Needed once a year: the lower half of a hollow 136 mm ball that hangs 4 mm above rough ground and feels for obstacles ahead of a walking robot. It meets the upper half in the plane of the ball's centre, where that half has a recess 130.2 mm wide and 8.5 mm deep, and the two are joined for good. A 35 mm stem can come down inside the ball to 27 mm above the centre. The stem is a tube with a slot in its side, and rain gets into the ball through it and around it. Stones scrape the underside and push with some 15 N, in all weathers.

This half takes the scraping, so it wants thickness at the bottom and little weight elsewhere. It is turned from PVC, which glues well and does not mind water.

The wall is 5 mm over most of the sphere. Inside, the room ends in a flat floor 56 mm below the centre, which leaves 12 mm at the lowest point, where the ball wears. The stem never comes below the centre, so the floor costs no useful room.

A 6 mm hole through the floor, on the axis, drains the ball at its lowest point. Without it, rain that gets in would stay: half a litre in this half, which weighs 0.2 kg, and then as much again above the glued joint. That would be 1 kg of water in the ball, and it could freeze there. With the hole, a few grams may still lie on the flat floor, where they have room to freeze. Mud can plug the hole; a wire pushed up from below clears it.

A ring, 130 mm outside and 8 mm high, stands above the rim and enters the upper half's recess with 0.2 mm of play for glue. It is 2 mm thick and has a 0.5 mm lead-in. It centres the halves, so the outer faces meet without a step.

The ring also gives the lathe its grip: ring and room are turned first, then the part is held by the ring while the outside is turned.

The model, in CadQuery:

```python
"""Ball bottom."""

import math
import cadquery as cq

EDGE = 0.5  # lead-in on bores and shaft ends
BALL_D = 136
BALL_WALL, BALL_LAP, BALL_LAP_D, BALL_FLOOR = 5, 8, 130, 56
BALL_DRAIN_D = 6  # lets out the rain that comes in by the stem


def sin(a):
    return math.sin(math.radians(a))


def cos(a):
    return math.cos(math.radians(a))


R = BALL_D / 2
r = R - BALL_WALL
rim = math.sqrt(r * r - BALL_FLOOR * BALL_FLOOR)

half = (
    cq.Workplane("XZ")
    .moveTo(0, -R)
    .threePointArc((R * cos(45), -R * sin(45)), (R, 0))
    .lineTo(BALL_LAP_D / 2, 0)
    .lineTo(BALL_LAP_D / 2, BALL_LAP - EDGE)
    .lineTo(BALL_LAP_D / 2 - EDGE, BALL_LAP)
    .lineTo(r, BALL_LAP)
    .lineTo(r, 0)
    .threePointArc((r * cos(30), -r * sin(30)), (rim, -BALL_FLOOR))
    .lineTo(0, -BALL_FLOOR)
    .close()
    .revolve(360, (0, 0), (0, 1))
)
drain = cq.Workplane("XY").circle(BALL_DRAIN_D / 2).extrude(-BALL_D)

result = half.cut(drain)
```
